A vaned wheel stirs the water in front of an oil-collecting boat. This piece joins the wheel to its gearmotor above and keeps side loads off the motor. Heights are from the underside of the lower bearing.

- Lower bearing 10 x 19 x 5 mm at 0 to 5; upper bearing 8 x 16 x 5 mm at 13 to 18. The wheel's weight hangs on the upper one.
- Motor shaft: 4 mm, with a flat 1.5 mm from its axis. It reaches down to 14.5; the motor's boss ends at 23.5. It must not be forced sideways.
- Wheel hub: top face at -13, bore 10.2 mm, bore floor at -41.2. An M5 screw comes up through the floor, and an M4 set screw presses from the side at -20.
- Torque up to 0.45 N m; 10 N sideways at -56.
- Splash. 10 a year.

The wheel's weight and side load must pass into the bearings, and only torque into the motor. The top therefore has a flatted hole with 0.05 mm of play all round, in which the motor's shaft floats.

It is turned from 6061-T6. Both journals and the clip's groove are cut in one chucking, so the bearings run true. A clip in the groove rests on the upper bearing and carries the weight. A 12 mm shoulder touches only the lower bearing's inner ring.

Below is a 17 mm collar, then a 10 mm spigot for the wheel. The spigot ends 0.2 mm above the hub's floor, so the M5 screw pulls the hub firmly up against the collar.

A 4.2 mm bore runs up from the foot to the flatted hole, so the broach can pass through. At the lower bearing 10 N at 58.5 mm gives 585 N mm. Even on the 9 mm section just above it, with 68 mm³, that is under 9 MPa.

The model, in CadQuery:

```python
"""Spindle. The motor's flat floats in its top; the wheel is screwed to its foot.

z is measured from the boat's keel: the lower bearing's underside, the brief's zero, lies at 136.
"""

import math

import cadquery as cq

LEAD_IN = 0.5
JOURNAL_FIT = 0.006
SWEEP_PLATE_Z = 136
SWEEP_MOTOR_SHAFT = (4, 11.5)
SWEEP_MOTOR_FLAT = 1.5
FOOT_BEARING, SPINDLE_BEARING, SPINDLE_BEARING_Z = (10, 19, 5), (8, 16, 5), 149  # 6800-2RS and 688-2RS
CLIP, CLIP_Z = (6, 12, 0.7), SPINDLE_BEARING_Z + SPINDLE_BEARING[2]  # DIN 6799: groove, outside, thickness
SPINDLE = ((10, 95), (17, 123), (12, 135), (FOOT_BEARING[0] + JOURNAL_FIT, SWEEP_PLATE_Z), (9, SWEEP_PLATE_Z + FOOT_BEARING[2]),
           (SPINDLE_BEARING[0] + JOURNAL_FIT, SPINDLE_BEARING_Z))  # each step: diameter, from
SPINDLE_TOP, SPINDLE_BORE, SPINDLE_THREAD, SPINDLE_PLAY = 156.5, 4.2, 10, 0.05


def turned(profile):
    """A solid of revolution about z through (diameter, z) corners."""
    points = [(d / 2, z) for d, z in profile]
    return cq.Workplane("XZ").polyline(points).close().revolve(360, (0, 0, 0), (0, 1, 0))


def flatted_bore(d, flat, play, z0, z1):
    r, x = d / 2 + play, flat + play
    y = math.sqrt(r**2 - x**2)
    return (
        cq.Workplane("XY", origin=(0, 0, z0))
        .moveTo(x, y)
        .threePointArc((-r, 0), (x, -y))
        .close()
        .extrude(z1 - z0)
    )


SPINDLE_FOOT = SPINDLE[0][1]
SPINDLE_STEPS = [(d, z) for (d, low), (_, high) in zip(SPINDLE, [*SPINDLE[1:], (0, SPINDLE_TOP)]) for z in (low, high)]
SPINDLE_PROFILE = [(SPINDLE[0][0] - 2 * LEAD_IN, SPINDLE_FOOT), (SPINDLE[0][0], SPINDLE_FOOT + LEAD_IN), *SPINDLE_STEPS[1:-1],
                   (SPINDLE[-1][0], SPINDLE_TOP - 0.3), (SPINDLE[-1][0] - 0.6, SPINDLE_TOP)]
CLIP_GROOVE = (CLIP_Z, CLIP_Z + CLIP[2] + 0.05)
SPINDLE_DRIVE = (SWEEP_MOTOR_SHAFT[0], SWEEP_MOTOR_FLAT, SPINDLE_PLAY)

groove = (
    cq.Workplane("XY", origin=(0, 0, CLIP_GROOVE[0]))
    .circle(CLIP[1] / 2)
    .circle(CLIP[0] / 2)
    .extrude(CLIP_GROOVE[1] - CLIP_GROOVE[0])
)
thread = cq.Workplane("XY", origin=(0, 0, SPINDLE_FOOT)).circle(5 / 2).extrude(SPINDLE_THREAD)
bore = turned([(0, SPINDLE_FOOT), (SPINDLE_BORE, SPINDLE_FOOT), (SPINDLE_BORE, SPINDLE_BEARING_Z), (0, SPINDLE_BEARING_Z + 0.3 * SPINDLE_BORE)])

result = (
    turned([(0, SPINDLE_FOOT), *SPINDLE_PROFILE, (0, SPINDLE_TOP)])
    .cut(groove)
    .cut(thread)
    .cut(bore)
    .cut(flatted_bore(*SPINDLE_DRIVE, SPINDLE_BEARING_Z, SPINDLE_TOP))
)
```
